Each brush roller of a robot vacuum needs a core that carries its sleeve of fins or bristles and turns it. End plugs and sleeves will be made to suit the core's section.

1. The roller is 190 mm long over its end plugs, whose flanges take 2.5 mm at each end.
2. The sleeves' bodies are about 20 mm across, and the core must fit inside with a wall left round it.
3. Peak torque is 0.3 N m, put in at one end plug and taken off along the sleeve. Nothing may slip if glue fails.
4. A jam puts that torque at the fin tips, 17 mm out: 18 N sideways, at worst at mid-length. The bearings are about 200 mm apart.
5. The fins run 0.7 mm above hard floors and must stay clear.
6. Damp fluff and hair wrap round it.
7. 8,000 a year.

Torque has to pass without relying on glue, so the section is square: plug and sleeve both drive on its flats. A 12 mm square fits inside the 20 mm sleeve body, and a 1.5 mm wall leaves a 9 mm bore for the plugs.

Stiffness decides the material. The section has I = (12⁴ − 9⁴) / 12 = 1,181 mm⁴, or about 1,080 with its rounded corners. In steel, 18 N at mid-span bends it 18 × 200³ / (48 × 193,000 × 1,080) = 0.014 mm. The same section in nylon, at 2.5 GPa, would give about 1 mm and put the fins on the floor. Stainless 304 also stands the damp.

Since the section is constant, the part is simply welded square tube sawn to 185 mm, which is 190 less the two flanges. It needs no holes and no machining, but the tube must be ordered with its inner weld bead removed, and the sawn ends must be deburred. A bead or a burr in the 9 mm bore would keep a close-fitting plug out.

The model, in build123d:

```python
"""Roller tube."""

from build123d import *

ROLLER_LENGTH = 190
ROLLER_TUBE = 12
TUBE_WALL, TUBE_CORNER, PLUG_FLANGE = 1.5, 2, 2.5
TUBE_BORE, TUBE_LENGTH = ROLLER_TUBE - 2 * TUBE_WALL, ROLLER_LENGTH - 2 * PLUG_FLANGE

with BuildPart() as tube:
    with BuildSketch():
        RectangleRounded(ROLLER_TUBE, ROLLER_TUBE, TUBE_CORNER)
        RectangleRounded(TUBE_BORE, TUBE_BORE, TUBE_CORNER - TUBE_WALL, mode=Mode.SUBTRACT)
    extrude(amount=TUBE_LENGTH)

result = tube.part
```
